At the end of each drone arm, two motors sit back to back on a metal mount. A cover must close round the mount and its hoses, and come off for service. Sizes are from the mount's middle: x outward along the arm, y sideways, z up.

- The motor bases are 108 mm across, from 52 to 63 mm above and below the middle. They overhang the mount, which is 72 mm long and 62 mm wide between them. Its sleeve, 60 mm across, runs on inboard along the arm to x = -62 mm.
- The turning bells begin at z = ±65 mm.
- A hose bend reaches x = 68 mm, within z = ±21 mm.
- Controllers on both sides of the arm end at x = -64 mm. Their ends reach y = ±49 mm and z = ±27 mm, and should be covered. Their cooling fins reach y = ±57 mm, but stop at x = -84 mm.
- Knocks, sun, spray and washing.
- 120,000 pods a year.

The pod is the same upside down, so two identical halves can close round it and one mould makes all 240,000. Each half has one screw well, one pilot hole, one peg and one socket, placed so that a half turned over meets its partner.

No screw goes into the mount. Ribs reach in under the overhanging motor bases and lips close round their rims, so the cover is held between the two motors. It ends at 63.9 mm, just short of the bells.

The barrel is shifted 14 mm outboard to clear the hose bend, and flat cheeks overlap the controllers' ends by at least 6 mm. The wall is 2 mm on the cheeks and 1.6 to 2.3 mm round the barrel, thinnest on its outboard slopes. Plain PA6 takes knocks better than a glass-filled grade, and there is little load to carry. Sun makes it brittle, so the grade must be black and UV-stabilised. All walls draw sideways, away from the joint.

The model, in CadQuery:

```python
"""Shroud half. Two like halves close round the mount: each has one screw well, one pilot, one peg and one socket."""

import math
import cadquery as cq

SIDES = (1, -1)  # up, down
MOUNT_Z = 52
BASE_D = 108
SHROUD = [(-64, 0, 57), (-32, 14, 74), (32, 14, 74), (64, 0, 57)]  # height, centre, radius
SHROUD_WALL, SHROUD_SCREW, SHROUD_PEG = 2, (-43, 43), (79, 22)
sin, cos, tan = (lambda a, f=f: f(math.radians(a)) for f in (math.sin, math.cos, math.tan))


def turn(profile, centre):
    """A profile of (radius, height) revolved about the y axis through the centre (x, z)."""
    x, z = centre
    return cq.Workplane("XY", origin=(x, 0, z)).polyline(profile).close().revolve(360, (0, 0), (0, 1))


def boss(d, h0, h1, centre, draft=0):
    """A round boss along y, d across at h0 and narrowing by the draft."""
    end = d / 2 - abs(h1 - h0) * tan(draft)
    return turn([(0, h0), (d / 2, h0), (end, h1), (0, h1)], centre)


def barrel_section(z, x, flat, r):
    """A twelve-sided outline, flat from its centre to each side, its corners rounded by r."""
    reach = (flat - r) / cos(15)

    def point(a, t):
        return reach * cos(a) + r * cos(a + t), reach * sin(a) + r * sin(a + t)

    outline = cq.Workplane("XY", origin=(x, 0, z)).moveTo(*point(0, -15))
    for a in range(0, 360, 30):
        if a:
            outline = outline.lineTo(*point(a, -15))
        outline = outline.threePointArc(point(a, 0), point(a, 15))
    return outline.close().val()


def shroud_body(inset):
    """The pod's skin: a twelve-sided barrel that bulges outboard, with cheeks over the controllers' ends."""
    skin = inset * 1.15
    sections = [barrel_section(z, x, r - 0.5 - skin, 40 - skin) for z, x, r in SHROUD]
    barrel = cq.Workplane(obj=cq.Solid.makeLoft(sections, True))

    right = [(52, -32), (64, -22), (64, 22), (52, 32)]
    left = [(-y, z) for y, z in reversed(right)]
    cheeks = (
        cq.Workplane("YZ", origin=(-72 - inset, 0, 0))
        .polyline([*right, (0, 33.5), *left, (0, -33.5)])
        .close()
    )
    if inset:
        cheeks = cheeks.offset2D(-inset)
    cheeks = (
        cheeks.extrude(72 + inset)
        .edges("|X")
        .filter(lambda e: abs(e.Center().y) > 1)
        .fillet(6 - inset)
    )
    return barrel.union(cheeks)


SHROUD_WELLS = [((SHROUD_SCREW[0], SHROUD_SCREW[1]), 2.5), ((SHROUD_SCREW[0], -SHROUD_SCREW[1]), 11)]  # centre, floor

(well, _), (pilot, floor) = SHROUD_WELLS
peg, socket = SHROUD_PEG, (SHROUD_PEG[0], -SHROUD_PEG[1])

room = (
    shroud_body(SHROUD_WALL)
    .cut(boss(10, 0, 70, well, draft=-1))
    .cut(turn([(0, 0), (3.2, 0), (3.4, floor - 3), (5.2, floor - 1), (6.2, 70), (0, 70)], pilot))
)

# under the motor bases, and lips round their rims
for s in SIDES:
    for d, low, high in ((100, MOUNT_Z - 2.1, MOUNT_Z - 0.6), (BASE_D - 0.4, 62, 65)):
        opening = cq.Workplane("XY", origin=(0, 0, s * (low - 1))).circle(d / 2).extrude(s * (high - low + 2))
        rib = (
            cq.Workplane("YZ", origin=(-70, 0, 0))
            .polyline([(-1, s * low), (75, s * (low - 0.75)), (75, s * (high + 0.75)), (-1, s * high)])
            .close()
            .extrude(150)
            .cut(opening)
        )
        room = room.cut(rib)

# webs behind the peg and the socket, drawn at their wide end
for x, z in (peg, socket):
    web = (
        cq.Workplane("XZ", origin=(0, 45, 0))
        .polyline([(x - 3, z - 3), (x + 14, z - 1), (x + 14, z + 1), (x - 3, z + 3)])
        .close()
        .offset2D(45 * tan(0.6), "intersection")
        .extrude(45, taper=0.6)
    )
    room = room.cut(web)

trim = cq.Workplane("ZX", origin=((120 - 71) / 2, 0, 0)).rect(2 * 63.9, 120 + 71).extrude(90, taper=0.7)
shroud = shroud_body(0).cut(room).intersect(trim)
for centre, floor in SHROUD_WELLS:
    shroud = shroud.cut(boss(6.6, floor, 70, centre, draft=-1))
shroud = (
    shroud.cut(boss(3.2, 0, 3, well))
    .cut(boss(2.3, 0, 12, pilot))
    .union(boss(3, 0, -4, peg, draft=1))
    .cut(boss(3.1, 0, 9, socket, draft=1))
)

result = shroud
```
